Two of these make the round shell of a toy snail, meeting at the toy's centre plane, so 200,000 are needed a year; one mould must serve both sides. Each is pushed on two bosses of a swinging link, 6.5 mm across over their crush ribs, with ends 37.5 mm from the centre plane. The upper boss lies 33.5 mm from the lower one, up and to the rear at 45.8°. The shell hides a link pivot 12 mm further along that line and a battery case whose top corner is 32 mm behind and 15 mm above the upper boss. Below, moving bodies and pegs pass within 31 mm of the centre plane. A child leans on each half with 25 N and pulls the halves apart to change cells. The outside may reach 47 mm from the centre plane.

One mould for both sides means a cup that fits its twin when turned round. So each half carries four sockets, a mirrored pair for each boss, and uses two.

It is a drum of 43.9 mm radius and 40.2 mm depth in 1.5 mm green ABS, drawn along its axis, with a 7.2 mm round at the outer edge. The lower half of the drum is cut away to 33.3 mm from the seam, which clears the moving parts. The sockets are 6.4 mm wide, grip the last 2.7 mm of a boss and have a wide mouth to find it.

Three ribs reach across the seam and line up the edges. At one end of the seam is a springy arm, at the other a nose for the twin's arm, so the pair latches at both ends. I estimate 25 N to part them. Two small slides form the latch. A raised ring and spiral draw the snail's whorl.

The model, in build123d:

```python
"""Shell half. Both halves are alike, so each has the sockets of both sides.

Origin on the drum's axis at the seam, which is the toy's centre plane; z points outward and y up.
FRONT_PIVOT (the link's lower pivot) and SHELL_CENTRE are places on the whole toy, where x points to the rear and z up.
"""

import math
from build123d import *

WALL = 1.5
RIB = 1.2
DRAFT = 1
RIB_DRAFT = 0.6
GRIP_L = 2.8  # straight land of a large push fit; the rest of it is drafted
SHELL_BOSSES, SHELL_BOSS_D, SHELL_BOSS_END = (28.5, 62), 6.4, 37.5
FRONT_PIVOT = Vector(51, 0, 23)
FRONT_ANGLE = 45.8
SHELL_CENTRE = Vector(104.4, 0, 50.2)
SHELL_R, SHELL_H, SHELL_EDGE = 43.9, 40.2, 7.2
OPENING_TOP, OPENING_H, OPENING_CORNER = -0.6, 33.3, 4
RING_R, BEAD_W, BEAD_H = 35.1, 1.5, 1.6
SPIRAL_START, SPIRAL_HEADING = (-3.9, -2.4), 290
SPIRAL_ARCS = [(4.9, 110), (6.1, 90), (7.2, 90), (9.7, 90), (13.9, 90), (16.6, 90), (21.8, 90), (27.5, 90), (29.8, 78)]  # radius, angle
SHELL_SOCKET_Z, SHELL_TABS = 32, (24, 50, 76)  # tabs that line up the seam
LATCH_Y, LATCH_W, LATCH_REACH, LATCH_ROOT, LATCH_CATCH = 2.4, 3, 6, 2, 0.6  # the halves click together at both ends of the seam, and a pull of some 25 N parts them
BASE = (Align.CENTER, Align.CENTER, Align.MIN)


def sin(degrees):
    return math.sin(math.radians(degrees))


def cos(degrees):
    return math.cos(math.radians(degrees))


def tan(degrees):
    return math.tan(math.radians(degrees))


front_frame = Plane(FRONT_PIVOT, (cos(FRONT_ANGLE), 0, sin(FRONT_ANGLE)), (-sin(FRONT_ANGLE), 0, cos(FRONT_ANGLE)))


def drafted(sketch, root, tip, angle=RIB_DRAFT, mode=Mode.ADD):
    """Extrudes a sketch from the height root to the height tip; it narrows toward the tip."""
    prisms = [Solid.extrude(face, (0, 0, tip - root)) for face in sketch.faces()]
    neutral = Plane((0, 0, 0), z_dir=(0, 0, tip - root))
    solids = [Pos(0, 0, root) * p.draft(p.faces() - p.faces().filter_by(Plane.XY), neutral, angle) for p in prisms]
    return add(solids, mode=mode)


def rib(length, width, root, tip, angle=RIB_DRAFT, mode=Mode.ADD):
    """A drafted rib or window, with these sizes at its root."""
    return drafted(Face.make_rect(length, width), root, tip, angle, mode)


def boss(d, root, tip, angle=RIB_DRAFT, mode=Mode.ADD):
    """A drafted boss or cored hole, d across at its root."""
    return drafted(Face(Wire.make_circle(d / 2)), root, tip, angle, mode)


def shell_opening():
    """What is cut from the lower half of each cup, to pass the bodies and links."""
    with BuildPart() as opening:
        with BuildSketch(Plane.YZ) as side:
            Polygon((-2 * SHELL_R, -1), (OPENING_TOP + (OPENING_H + 1) * tan(DRAFT) / 2, -1), (OPENING_TOP - (OPENING_H + 1) * tan(DRAFT) / 2, OPENING_H), (-2 * SHELL_R, OPENING_H), align=None)
            fillet(side.vertices().group_by(Axis.Y)[-1].sort_by(Axis.X)[-1], OPENING_CORNER)
        extrude(amount=2 * SHELL_R, both=True)
    return opening.part


def make_shell_bead():
    """The raised ring, and the spiral that runs into it."""
    with BuildLine() as path:
        place, heading = SPIRAL_START, (cos(SPIRAL_HEADING), sin(SPIRAL_HEADING))
        for radius, angle in SPIRAL_ARCS:
            arc = JernArc(place, heading, radius, angle)
            place, heading = arc @ 1, arc % 1
    with BuildPart() as bead:
        with BuildSketch(Plane.XY.offset(SHELL_H - WALL / 2)) as plan:
            add(Face(Wire(path.edges()).offset_2d(BEAD_W / 2)))
            Circle(RING_R, mode=Mode.INTERSECT)
            add(Face(Wire.make_circle(RING_R + BEAD_W / 2), [Wire.make_circle(RING_R - BEAD_W / 2)]))
            fillet(plan.vertices().filter_by(lambda v: abs(math.hypot(v.X, v.Y) - RING_R + BEAD_W / 2) < 0.01 and v.Y < 0).sort_by(Axis.X)[0], 0.25)
        extrude(amount=BEAD_H + WALL / 2)
        fillet(bead.edges().group_by(Axis.Z)[-1], 0.6)
    return bead.part


def make_shell_tab():
    """A rib on the inside of the drum, whose end reaches into the other half."""
    inside = SHELL_R - WALL
    with BuildPart() as tab:
        with BuildSketch(Plane.XZ):
            Polygon((inside - 0.5, -2.5), (inside - 0.1, -1.5), (inside - 0.1, 0), (inside + 0.5, 0), (inside, SHELL_H - 6), (inside - 2.6, SHELL_H - 2.4), (inside - 1.6, -2.5), align=None)
        extrude(amount=RIB, both=True)
        rib(3 * SHELL_R, RIB + 0.8, SHELL_H, -3, mode=Mode.INTERSECT)
    return tab.part


def latch_radius(z):
    """Where the drum's inside lies along x, level with the latch and z from the seam."""
    return math.sqrt((SHELL_R - WALL - abs(z) * tan(DRAFT)) ** 2 - (LATCH_Y + LATCH_W / 2) ** 2)


def make_shell_latch():
    """A springy arm on a rib at one end of the seam; at the other end, under a rib, the nose that the other half's arm clicks over."""
    wall = latch_radius(LATCH_REACH) - 0.05
    arm, back, clear = wall - LATCH_CATCH, -LATCH_REACH - 0.05, LATCH_REACH + LATCH_ROOT + 0.6
    with BuildPart() as latch:
        with BuildSketch(Plane.XZ):
            Polygon((arm - RIB, back - 2), (arm - 0.2, back - 2), (wall, back - LATCH_CATCH), (wall, back - LATCH_CATCH / 2), (arm, back), (arm, LATCH_ROOT), (wall + 0.7, LATCH_ROOT),
                    (wall + 0.3, SHELL_H - 7), (wall - 1.8, SHELL_H - 2.4), (arm - RIB - 0.8, SHELL_H - 2.4), align=None)
            Polygon((-wall - 0.7, LATCH_REACH - 2), (-arm - 0.05, LATCH_REACH - 0.5), (-arm - 0.05, LATCH_REACH - 0.05), (-wall - 0.7, LATCH_REACH + 0.6), align=None)
            Polygon((-wall - 0.7, clear), (-arm, clear), (0.7 - arm, SHELL_H - 4), (-wall, SHELL_H - 6), align=None)
        extrude(amount=LATCH_W, both=True)
        rib(3 * SHELL_R, LATCH_W, SHELL_H, back - 2, mode=Mode.INTERSECT)
    return latch.part


spots = [FRONT_PIVOT + front_frame.x_dir * along - SHELL_CENTRE for along in SHELL_BOSSES]
with BuildPart() as cup:
    boss(2 * SHELL_R, 0, SHELL_H, DRAFT)
    fillet(cup.edges().group_by(Axis.Z)[-1], SHELL_EDGE)
    chamfer(cup.edges().group_by(Axis.Z)[0], 0.2)
    with BuildPart(mode=Mode.SUBTRACT) as room:
        boss(2 * (SHELL_R - WALL), 0, SHELL_H - WALL, DRAFT)
        fillet(room.edges().group_by(Axis.Z)[-1], SHELL_EDGE - WALL)
    add(shell_opening(), mode=Mode.SUBTRACT)
    add(make_shell_bead())
    with Locations(*[(side * spot.X, spot.Z) for spot in spots for side in (-1, 1)]):
        boss(SHELL_BOSS_D + 2 * RIB + 0.4, SHELL_H - WALL + 0.3, SHELL_SOCKET_Z)
        boss(SHELL_BOSS_D + 0.6, SHELL_SOCKET_Z, SHELL_BOSS_END - GRIP_L + 0.1, 5, Mode.SUBTRACT)
        with Locations((0, 0, SHELL_SOCKET_Z)):
            Cylinder(SHELL_BOSS_D / 2, SHELL_BOSS_END - SHELL_SOCKET_Z, align=BASE, mode=Mode.SUBTRACT)
        boss(SHELL_BOSS_D, SHELL_BOSS_END, SHELL_H - WALL - 0.1, 5, Mode.SUBTRACT)
    with Locations(*[Rot(0, 0, angle) for angle in SHELL_TABS]):
        add(make_shell_tab())
    with Locations((0, LATCH_Y)):
        add(make_shell_latch())

result = cup.part
```
